A gearhead's input hub is bored wider than the motor shaft, so that other shafts can be fitted later. This part fills the gap and passes on the clamping force.

- Motor shaft: 24 k6, slid in by hand.
- Hub: bore 28 mm, 17 mm deep to a step, with a wall slit crosswise that a clamp squeezes from outside.
- Peak torque 60 N m, reversing, at up to 5,000 rpm.
- With no motor fitted the part must stay in the hub, even when the bore faces down.
- A new one must be cheap, as it changes with the motor; 800 a year go into new gearheads.

The sleeve has to close onto the shaft, so it is slit once along its whole length, 1.5 mm wide. C45 is enough for a plain ring under pressure. It is turned and bored in one chucking, so both diameters run true to each other, then parted off and slit.

Its free outside is 28.08 mm. Pushed into the 28 mm bore it closes by 0.08 mm, and that spring holds it there without a motor. The bore is made 24.11 mm, so that it stands at 24.03 mm once fitted and the shaft slides in by hand.

A wall of 2 mm fills the gap, and the 17 mm length fills the hub up to its step. The outer edge of the bore has a 0.5 mm chamfer to guide the shaft in.

The model, in FreeCAD:

```python
"""Slit sleeve."""

import FreeCAD as App
import Part
from FreeCAD import Vector

EDGE = 0.5  # usual edge break
SHAFT_D = 24
HUB_BORE_D = 28
SHAFT_PLAY = 0.03  # the fitted sleeve's bore is 24 F7
SLEEVE_L = 17
SLIT_W = 1.5
SLEEVE_SPRING = 0.08  # the sleeve closes by this much in the hub, and so stays in without a motor
SLEEVE_OUTSIDE = HUB_BORE_D + SLEEVE_SPRING
SLEEVE_BORE = SHAFT_D + SHAFT_PLAY + SLEEVE_SPRING

# Half the section, with its chamfers
outside = SLEEVE_OUTSIDE / 2
bore = SLEEVE_BORE / 2
section = Part.Face(Part.makePolygon([
    Vector(outside - 0.3, 0, 0),
    Vector(outside, 0, 0.3),
    Vector(outside, 0, SLEEVE_L - EDGE),
    Vector(outside - EDGE, 0, SLEEVE_L),
    Vector(bore + 0.3, 0, SLEEVE_L),
    Vector(bore, 0, SLEEVE_L - 0.3),
    Vector(bore, 0, EDGE),
    Vector(bore + EDGE, 0, 0),
    Vector(outside - 0.3, 0, 0),
]))

sleeve = section.revolve(Vector(0, 0, 0), Vector(0, 0, 1), 360)
slit = Part.makeBox(HUB_BORE_D, SLIT_W, SLEEVE_L, Vector(0, -SLIT_W / 2, 0))

result = sleeve.cut(slit)
Part.show(result)
```
